- This cross frame stiffens an aircraft's body just ahead of its front legs. Its forward face is at x 578.5; y and z below are from the centreline and the ground.
- Body outside, as superellipses about z 280 (half width; keel and exponent; crown and exponent): x 450: 142; 195, 3.7; 438, 2.5. x 640: 146; 198, 4.0; 440, 3.2. The shells' draft, 2° at z 280, narrows this: at a fraction u of the height h from there to crown or keel, the half width is less by h u (1 - u) tan 2°, or 1.2 mm at z 330. Wall 1.2 mm.
- A rail 9 wide and 6 high runs along each side at z 280.
- A shelf rests on the frame at z 330. A tray at z 214 to 218 ends on its forward face.
- Leg brackets lie against its aft face, with M4 screws at (±89.8, 245.6) and (±63.3, 278.3).
- A fuse holder on the forward face has M5 screws at (±65, 232.5).
- Leads cross above the shelf; none passes through the frame.
- Load from each leg: 23 N m and 110 N.
- 80 a year.

The frame is flat, is bonded to the shell along its lower edge and needs many accurate holes. Laser-cut plywood suits that: 4 mm thick, light, and easy to glue to the shell and the brackets.

The outline lies 1.4 mm inside the body's outside, for the wall and 0.2 mm of glue. It stops at z 330, where the shelf lies on it. Side notches take the rails, and a 40.2 x 4.2 mm slot takes a tab of the tray, so these parts locate each other.

A leg's screws are 42 mm apart, so 23 N m puts about 550 N on each if the bond is ignored, or 34 MPa on 4 x 4 mm of wood. That is high for plywood, so the brackets are bonded as well.

The openings save weight and keep away from this path. The central one is 96 x 64 mm and leaves 13 mm beside the nearest screw hole; two of 38 x 30 mm lie further out. The fuse's holes are 6.5 mm, for tee nuts.

The part in build123d (millimetres):

```python
"""Front leg frame."""

import math
from build123d import *

LEFT, RIGHT = -1, 1
SIDES = (LEFT, RIGHT)
UPPER, LOWER = 1, -1
FAR = 2000  # a cut that goes right through
GLUE = 0.2  # glue line under a skin
PLAY = 0.2  # added to a plywood slot or a printed seat
DRAFT = 2  # of formed shells at their seam
PLY = 4
THICK_PLY = 6
CLEAR = {3: 3.4, 4: 4.5, 5: 5.5, 6: 6.6}  # clearance holes
POD_SEAM_Z = 280
POD_END_X = 1282
POD = (POD_SEAM_Z, (
    (0, 9, 271, 289, 2.0, 2.0),
    (5, 24, 256, 304, 2.0, 2.0),
    (18, 41, 239, 326, 2.1, 2.0),
    (44, 60, 225, 351, 2.3, 2.1),
    (150, 100, 205, 403, 2.8, 2.2),
    (300, 129, 195, 434, 3.3, 2.3),
    (450, 142, 195, 438, 3.7, 2.5),
    (640, 146, 198, 440, 4.0, 3.2),
    (850, 146, 203, 442, 4.0, 3.8),
    (1050, 138, 208, 421, 4.0, 3.7),
    (1180, 106, 221, 400, 3.6, 3.2),
    (POD_END_X, 61, 246, 384, 3.2, 3.0),
))
POD_WALL = 1.2
UNDER_SKIN = POD_WALL + GLUE
UNDER_RIM = 4.1  # clears a hatch's rim and its seal
HATCHES = {"front": ((150, 88, 35), (300, 117, 400), (470, 127, 900), (666, 128, 60)), "top": ((822, 62, 25), (1205, 55, 30))}
RIM_LAP = {"front": ((12, 4), (24, 7)), "top": ((10, 9), (12, 19))}
LEG_X, LEG_W = (610, 1080), 55
FRONT_LEG_FRAME_X = LEG_X[0] - LEG_W / 2 - PLY
FRAME_RING = 16
RAIL_W = 9
TAB_W = 40
PAYLOAD_TRAY_Z = 214
SHELF_Z = 330
TEE_NUTS = {5: (17, 1.2, 6.5, 3.8), 6: (19, 1.3, 7.5, 7.7)}  # flange and its thickness, barrel and its length
FUSE_Z = 246
FUSE_FEET = (65, -13.5)
LEG_SPLAY, FOOT_Y = 39, 290
LEG_T = 5
BRACKET_SCREWS = (312, 354)


def through(rows, x):
    """The row at x, on smooth curves that pass through the rows and never overshoot them; straight on past the ends."""
    k = min(max(sum(row[0] <= x for row in rows) - 1, 0), len(rows) - 2)
    step = rows[k + 1][0] - rows[k][0]
    t = (x - rows[k][0]) / step
    out = []
    for i in range(1, len(rows[0])):
        before, here, after = ((rows[j + 1][i] - rows[j][i]) / (rows[j + 1][0] - rows[j][0]) for j in (max(k - 1, 0), k, min(k + 1, len(rows) - 2)))
        p, q = (2 * here * other / (here + other) if here * other > 0 else 0 for other in (before, after))
        a, b = rows[k][i], rows[k + 1][i]
        curve = (1 + 2 * t) * (1 - t) ** 2 * a + t * (1 - t) ** 2 * step * p + t * t * (3 - 2 * t) * b + t * t * (t - 1) * step * q
        out.append(curve if 0 <= t <= 1 else a + (b - a) * t)
    return out


def skin_point(body, x, turn, side, inset=0.0, plate=0.0):
    """A point of a pod or arm: turn runs from 0 at the right seam to 180 at the left, over the upper or the lower side. plate: for the square edge of a frame so thick."""
    seam_z, rows = body

    def point(x, turn):
        half, bottom, top, n_below, n_above = through(rows, x)
        high, n = (top - seam_z, n_above) if side > 0 else (bottom - seam_z, n_below)
        c, s = math.cos(math.radians(turn)), math.sin(math.radians(turn))
        r = (abs(c) ** n + abs(s) ** n) ** (-1 / n)
        lean = math.tan(math.radians(DRAFT)) * abs(high) * r * s * (1 - r * s)
        return (half - lean) * r * c, seam_z + high * r * s

    (y, z), (y0, z0), (y1, z1), (y2, z2) = point(x, turn), point(x, turn - 0.1), point(x, turn + 0.1), point(x + 0.1, turn)
    run = math.hypot(y1 - y0, z1 - z0)
    ny, nz = side * (z1 - z0) / run, side * (y0 - y1) / run
    taper = abs((y2 - y) * ny + (z2 - z) * nz) / 0.1
    depth = inset * math.hypot(1, taper) + taper * plate / 2
    return Vector(x, y - ny * depth, seam_z if turn in (0, 180) else z - nz * depth)


def half_girth(body, x, side, inset, rim=0.0, plate=0.0):
    """The curve over one half at x, from rim off the seam on the right to the same on the left."""
    points = [skin_point(body, x, turn, side, inset, plate) for turn in range(0, 181, 10)]
    for end in (0, -1):
        points[end] += Vector(0, 0, side * rim)
    return Edge.make_spline(points, parameters=list(range(len(points))))


def girth(body, x, inset=0.0, plate=0.0):
    """The whole section at x."""
    return Face(Wire([half_girth(body, x, side, inset, 0, plate) for side in (UPPER, LOWER)]))


def frame_outline(body, x, thick, inset):
    """The outline of a frame whose forward face is at x, laid flat: y to the right and z up."""
    face = Plane.YZ.offset(x + thick / 2).to_local_coords(girth(body, x + thick / 2, inset, thick))
    return face if face.normal_at().Z > 0 else -face


def leg_frame(x, side):
    foot_z = 2 * LEG_T * math.sin(math.radians(LEG_SPLAY))
    return Location((x, 0, 0), (0, 0, 90 - 90 * side)) * Location((0, FOOT_Y, foot_z), (90 + LEG_SPLAY, 0, 0))


def leg_screws():
    """y and z of the screws that hold a pair of leg brackets between two frames."""
    seats = [leg_frame(0, side) * Pos(0, along, LEG_T) for side in SIDES for along in BRACKET_SCREWS]
    return [(seat.position.Y, seat.position.Z) for seat in seats]


def frame_blank(x, hatch=None):
    """A pod frame's outline, with its notches for the seam rails, and kept clear of a hatch's rim."""
    rail_y = skin_point(POD, x + PLY / 2, 0, UPPER, UNDER_SKIN + RAIL_W + PLAY, PLY).Y
    with BuildSketch() as relief:
        if hatch:
            with Locations((0, POD_SEAM_Z + 60)):
                Rectangle(2 * (max(half for _, half, _ in HATCHES[hatch]) + RIM_LAP[hatch][0][1] + 1), FAR, align=(Align.CENTER, Align.MIN))
            add(frame_outline(POD, x, PLY, UNDER_RIM), mode=Mode.SUBTRACT)
    with BuildSketch() as blank:
        add(frame_outline(POD, x, PLY, UNDER_SKIN))
        if hatch:
            add(relief.sketch, mode=Mode.SUBTRACT)
        with Locations(*[(side * (rail_y + RAIL_W), POD_SEAM_Z) for side in SIDES]):
            Rectangle(2 * RAIL_W, THICK_PLY + PLAY, mode=Mode.SUBTRACT)
    return blank.sketch


def tab_slot(z, thick):
    """The slot for the tab of a tray whose underside is at z."""
    with BuildSketch() as slot:
        with Locations((0, z + thick / 2)):
            Rectangle(TAB_W + PLAY, thick + PLAY)
    return slot.sketch


def window(half, bottom, top, radius=10, y=0):
    with BuildSketch() as opening:
        with Locations((y, (bottom + top) / 2)):
            Rectangle(2 * half, top - bottom)
        if radius:
            fillet(opening.vertices(), radius)
    return opening.sketch


def plate(thick, outline, *cutouts):
    """A flat piece: its outline less the cut-outs."""
    with BuildPart() as piece:
        with BuildSketch():
            add(outline)
            for cutout in cutouts:
                add(cutout, mode=Mode.SUBTRACT)
        extrude(amount=thick)
    return piece.part


def holes(diameter, places):
    with BuildSketch() as circles:
        with Locations(*places):
            Circle(diameter / 2)
    return circles.sketch


def fuse_feet():
    return [(way * FUSE_FEET[0], FUSE_FEET[1]) for way in (-1, 1)]


def fuse_screws():
    """y and z on the front leg frame."""
    return [(y, FUSE_Z + z) for y, z in fuse_feet()]


result = plate(PLY, frame_blank(FRONT_LEG_FRAME_X), tab_slot(PAYLOAD_TRAY_Z, PLY), window(FAR, SHELF_Z, FAR), window(48, 250, SHELF_Z - FRAME_RING, 18), *[window(19, 288, SHELF_Z - 12, y=side * 100) for side in SIDES], holes(CLEAR[4], leg_screws()), holes(TEE_NUTS[5][2], fuse_screws()))
```
